Two tapered roller bearings in tandem share the thrust at each end of a worm shaft. This ring sits on the 50 mm shaft between their inner races and turns with them; 1,000 a year.

Count from the front face of the inner bearing's cone, outward. That face is 60.7 in diameter, and its cage stands 0.6 proud of it round about 68. The outer bearing's cone starts at 14, with a back face of about 80. The inner bearing's fixed cup has its back at 3, with a 74 opening, and a fixed ring of 86 bore surrounds the space. The ring passes 217 kN, and its length decides how evenly the two bearings share, so each is fitted to its measured pair.

For service the shaft is pressed out inward while the inner cup stays put. The outer cone must then come off by its back face, with no force on rollers or cages.

The ring does two jobs, and each sets one diameter. The nose is 60 mm across, so it bears on the inner cone's face and stays inside the cage. It passes 217 kN over 848 mm², which is 256 MPa. The flange is 80 mm, wider than the cup's 74 mm opening. When the shaft is pressed out, the flange lands on the cup's back and holds the outer cone by its whole back face while the shaft leaves it.

In running, the nose's 6 mm of length keeps the flange 3 mm off the fixed cup and clear of the cage; 3 mm also remains to the ring outside.

Hardened 100Cr6 keeps its length under this pressure. It is turned, hardened, and ground on its end faces to suit its pair, nominally 14 mm. The bore is 50.2 mm, so it slides onto the shaft.

The model, in FreeCAD:

```python
"""Cone spacer."""

import FreeCAD as App
import Part
from FreeCAD import Vector
import math

EDGE = 1  # radius in the corner between nose and flange
CONE_WIDTH = 29
TANDEM_PITCH = 43
CONE_SPACER_WIDTH = TANDEM_PITCH - CONE_WIDTH
CONE_SPACER_BORE, CONE_SPACER_D, CONE_SPACER_NOSE_D, CONE_SPACER_NOSE = 50.2, 80, 60, 6


def cone_spacer_outside():
    """From the nose, which bears on the inner cone, to the back of the flange."""
    nose = Part.makeCylinder(CONE_SPACER_NOSE_D / 2, CONE_SPACER_NOSE)
    flange = Part.makeCylinder(CONE_SPACER_D / 2, CONE_SPACER_WIDTH - CONE_SPACER_NOSE, Vector(0, 0, CONE_SPACER_NOSE))
    outside = nose.fuse(flange).removeSplitter()
    # The inner corner between nose and flange
    corner = [
        e for e in outside.Edges
        if abs(e.CenterOfMass.z - CONE_SPACER_NOSE) < 1e-4
        and abs(e.Length - math.pi * CONE_SPACER_NOSE_D) < 1e-3
    ]
    return outside.makeFillet(EDGE, corner)


# Passes half the thrust to the outer cone. It is also the withdrawal ring: when the worm is pressed out, its flange lands on the
# inner cup's back and strips the outer cone by its back face, with no force on rollers or cage
bore = Part.makeCylinder(CONE_SPACER_BORE / 2, CONE_SPACER_WIDTH + 2, Vector(0, 0, -1))
spacer = cone_spacer_outside().cut(bore)

result = spacer
Part.show(result)
```
